Behind a dark window in a robot vacuum's bumper, an infrared emitter must not shine straight into the detector and receiver beside it. This part separates them. The board's front face is 150 mm from the bumper's upright axis, and the window's curved inner face is at about 157.3 mm. Along the board from its centre, the emitter and detector sit at -10.05 and -2.95 mm, each needing a clear 5.9 x 4.6 mm, and the receiver at +5.2 mm, needing 8 x 7.4 mm. Two window bosses, 4.2 mm across, meet the board at -17.5 and +17.5 mm. The board goes on last: a peg on the boss at -17.5 mm locates it, and one screw holds it to the boss at +17.5 mm. Dry, with light knocks; 200,000 a year.

Light leaks through any gap, so the walls have to run all the way from the board to the pane. I mould three tunnels in one piece of black ABS, with 1.2 mm walls between and around them. Their front ends are cut to the window's curve and leave only a few hundredths of a millimetre.

At the board end a flat strip 41.8 mm long, 6.8 wide and 1.2 thick carries two holes of 4.5 mm, which slip over the bosses. They place the tunnels over the components, and the board then traps the hood against the pane, so it needs no screw of its own.

The tunnels narrow slightly toward the window. With 0.6 degrees of draft, one set of cores from the board side forms all three.

The part in CadQuery (millimetres):

```python
"""Side hood."""

import cadquery as cq

WALL = 2
RIB = 1.4
FINE = 0.6
SMALL_BOSS = 4.8
BUMPER_R = 161
BUMPER_Z, BUMPER_SHOULDER = 17.5, 71.5
SLOT_Z = 47
SIDE_EYE_R = 150
SIDE_HOLE_X = 17.5
SIDE_PAIR = (-6.5, 0)
SIDE_RECEIVER = (5.2, 0)
TUNNEL, RECEIVER_CELL, HOOD_WALL = (5.9, 4.6), (8, 7.4), 1.2


def window_skin(inset):
    """The bumper's inside, as a window on the +z side of it meets it."""
    inset += WALL
    bottom = BUMPER_Z - inset - SLOT_Z
    shoulder = BUMPER_SHOULDER - 0.4 * inset - SLOT_Z
    return (
        cq.Workplane("XY")
        .polyline([(0, bottom), (BUMPER_R - inset, bottom), (BUMPER_R - 0.55 - inset, shoulder), (0, shoulder)])
        .close()
        .revolve(360, (0, 0, 0), (0, 1, 0))
    )


def pair_spots(x, y):
    """An infrared pair's emitter and detector."""
    return [(x + way * (TUNNEL[0] + HOOD_WALL) / 2, y) for way in (-1, 1)]


def hood_cells(pairs, receivers, grow, eye_r):
    rooms = [(TUNNEL, at) for pair in pairs for at in pair_spots(*pair)] + [(RECEIVER_CELL, at) for at in receivers]
    cells = cq.Workplane("XY")
    for (length, width), at in rooms:
        cell = (
            cq.Workplane("XY", origin=(*at, eye_r))
            .rect(length + 2 * grow, width + 2 * grow)
            .extrude(BUMPER_R - eye_r, taper=FINE)
        )
        cells = cells.union(cell) if cells.vals() and isinstance(cells.val(), cq.Shape) else cell
    return cells


def hood(eye_r, hole_x, pairs, receivers):
    """Black tunnels from a sensor board to its pane, one for each emitter, detector and receiver; its ears lie round the pane's bosses."""
    ears = (
        cq.Workplane("XY", origin=(0, 0, eye_r))
        .slot2D(2 * hole_x + SMALL_BOSS + 2, SMALL_BOSS + 2)
        .extrude(HOOD_WALL)
    )
    bosses = (
        cq.Workplane("XY", origin=(0, 0, eye_r))
        .pushPoints([(hole_x, 0), (-hole_x, 0)])
        .circle((SMALL_BOSS - 0.3) / 2)
        .extrude(HOOD_WALL)
    )
    return (
        hood_cells(pairs, receivers, HOOD_WALL, eye_r)
        .union(ears)
        .intersect(window_skin(RIB + 0.02))
        .cut(bosses)
        .cut(hood_cells(pairs, receivers, 0, eye_r))
    )


result = hood(SIDE_EYE_R, SIDE_HOLE_X, [SIDE_PAIR], [SIDE_RECEIVER])
```
